- Job: carries the cargo hook of a 30 kg cargo drone, under its battery cradle. Datum: middle of the top face; y along the part, z up.
- Ends: two cradle walls with faces at y = ±133, each with two 5.5 mm holes at x = ±6, z = -10.
- Top: two plates tie down at (0, ±117) with M4 screws; battery cushions 22 mm wide cover y = 6 to 62 on both sides of the middle.
- Hook: an 8 mm pin along y at z = -50, in bushes 10 mm outside and 10 long. Its tip moves from y = -13 to +7. The load's ring or sling is up to 10 mm thick and hangs at y = 0.
- Side x = +11: a servo plate with 4.5 mm holes at y = 72 and 102, z = -10.
- Load: 660 N in flight, 900 N proof; it swings. Each of the two batteries also presses on its cushion here with up to 180 N in flight.
- Outdoors, wet. 200 a year.

The load must reach both walls and the pin must stay in line, so beam and jaw are one piece, milled from 6061 flat bar and anodised. No joint lies between pin and wall screws.

The bar is 22 x 20 mm, as wide as the cushions. Two lugs leave a 12 mm jaw for the 10 mm ring, with 20 mm of room above the pin. The far lug is 10 mm thick, for one bush. The near one is 24 mm and takes two, which guide the pin when its tip has left the far side. One straight 10 mm bore through both lugs lines up all three.

Three slots save weight; the fourth place belongs to the servo plate's screws. Each wall carries at most half the proof load and one battery's 180 N, together 630 N. Beside the jaw, 630 N at 100 mm bends the two 5 mm strips around a slot to 49 MPa. Their share of the shear adds about 45, which is low for 6061-T6. Inner corners at the lugs have 4.5 mm radii.

The part in CadQuery (millimetres):

```python
"""Load beam."""

import cadquery as cq

PITCH = {3: 0.5, 4: 0.7, 5: 0.8, 6: 1, 8: 1.25}
BAY_Y = 134.5  # outer face of a cradle wall
CRADLE_T = 1.5
CRADLE_LEDGE = 30
SPLICE_W = 25
LOAD_BEAM_W, LOAD_BEAM_H, LOAD_BEAM_SCREWS = 22, 20, (-6, 6)
LOAD_BEAM_SLOTS, LOAD_BEAM_SLOT = (-92, -46, 46), (36, 10)
JAW_GAP, JAW_FAR, JAW_NEAR, JAW_DEPTH, JAW_R = 12, 10, 24, 60, 4.5
RELEASE_Z = -50
RELEASE_BUSH = (10, 10)
SERVO_PLATE_SCREWS = (72, 102)
SPLICE_AT = CRADLE_LEDGE - SPLICE_W / 2  # from the wall
LOAD_BEAM_L = 2 * (BAY_Y - CRADLE_T)


def tap(body, plane, places, size, depth):
    """Blind threads, with the core hole three pitches deeper."""
    return (
        body.copyWorkplane(cq.Workplane(plane))
        .pushPoints(places)
        .hole(size, depth)
        .pushPoints(places)
        .hole(size - PITCH[size], depth + 3 * PITCH[size])
    )


def load_beam_blank():
    """A bar with two lugs, between which the load's ring hangs on the release pin."""
    half, gap, low = LOAD_BEAM_L / 2, JAW_GAP / 2, -LOAD_BEAM_H
    roots = cq.selectors.BoxSelector(
        (-1, -gap - JAW_FAR - 1, low - 7), (1, gap + JAW_NEAR + 1, low + 1)
    )
    slots = (
        cq.Workplane("YZ", origin=(0, 0, low / 2))
        .pushPoints([(y, 0) for y in LOAD_BEAM_SLOTS])
        .slot2D(*LOAD_BEAM_SLOT)
        .extrude(LOAD_BEAM_W, both=True)
    )
    return (
        cq.Workplane("YZ")
        .polyline([
            (half, 0), (-half, 0), (-half, low),
            (-gap - JAW_FAR, low), (-gap - JAW_FAR, -JAW_DEPTH), (-gap, -JAW_DEPTH), (-gap, low - 6),
            (gap, low - 6), (gap, -JAW_DEPTH), (gap + JAW_NEAR, -JAW_DEPTH), (gap + JAW_NEAR, low),
            (half, low),
        ])
        .close()
        .extrude(LOAD_BEAM_W / 2, both=True)
        .edges("|X").edges("<Z").fillet(3)
        .edges("|X").edges(roots).fillet(JAW_R)
        .cut(slots)
    )


release_bore = (
    cq.Workplane("XZ", origin=(0, 0, RELEASE_Z))
    .circle(RELEASE_BUSH[0] / 2)
    .extrude(JAW_GAP + JAW_NEAR, both=True)
)
beam = load_beam_blank().cut(release_bore)

for end in (-1, 1):
    end_face = cq.Plane((0, end * LOAD_BEAM_L / 2, -LOAD_BEAM_H / 2), (1, 0, 0), (0, end, 0))
    beam = tap(beam, end_face, [(x, 0) for x in LOAD_BEAM_SCREWS], 5, 11.5)
    beam = tap(beam, cq.Plane.XY(), [(0, end * (BAY_Y - SPLICE_AT))], 4, 8)

side_face = cq.Plane((LOAD_BEAM_W / 2, 0, -LOAD_BEAM_H / 2), (0, 1, 0), (1, 0, 0))
beam = tap(beam, side_face, [(y, 0) for y in SERVO_PLATE_SCREWS], 4, 8)

result = beam
```
